Each welding needle hangs from a round rod that slides in an aluminium block. A steel pin beside the rod keeps the needle from turning, and this bush guides the pin.

- Hole in the block: 7 diameter, 16 deep, open at both ends, 13.9 from the rod's axis.
- Pin: hardened, 4 diameter, parallel to the rod. It slides 26 mm; at its lowest it reaches 13 into the hole.
- The needle's tip is 24 from the rod's axis and may swing by 0.25 mm in all.
- The pin carries weld voltage, 5.5 V; the block must not.
- About 25 strokes a minute, without oil.
- 600 a year.

A bronze bush would guide well but connect the pin to the block. Phenolic laminate insulates, runs dry on hardened steel and turns cleanly from rod.

The bore is 4.1. That 0.1 of play, 13.9 from the rod, lets the tip swing 0.1 x 24 / 13.9 = 0.17 mm, inside the limit. A tighter bore would risk binding, since the rod already guides the same motion.

Outside it is 6.94, which leaves 0.03 all round for epoxy. A press fit would close the bore of so thin a wall; with glue, the reamed size stays. The bush is 15 long and sits flush with the lower end of the 16 mm hole, where the pin enters, so the pin has its whole 13 mm of engagement at the lowest point. A 0.4 chamfer on one end leads it into the glued hole. Bore and outside are cut in one chucking, so they are concentric.

The model, in CadQuery:

```python
"""Pin bush. Insulates the guide pin from the block; bonded in with epoxy. Drawn on its own axis; z = 0 is its lower end."""

import cadquery as cq

PIN_D = 4
PIN_BUSH_D = 7
PIN_BUSH_L = 15
PIN_BUSH_GLUE = 0.06
PIN_BUSH_LEAD = 0.4
PIN_PLAY = 0.1

bush = (
    cq.Workplane("XY")
    .circle((PIN_BUSH_D - PIN_BUSH_GLUE) / 2)
    .extrude(PIN_BUSH_L)
    .faces(">Z")
    .edges()
    .chamfer(PIN_BUSH_LEAD)
    .faces(">Z")
    .workplane()
    .hole(PIN_D + PIN_PLAY)
)

result = bush
```
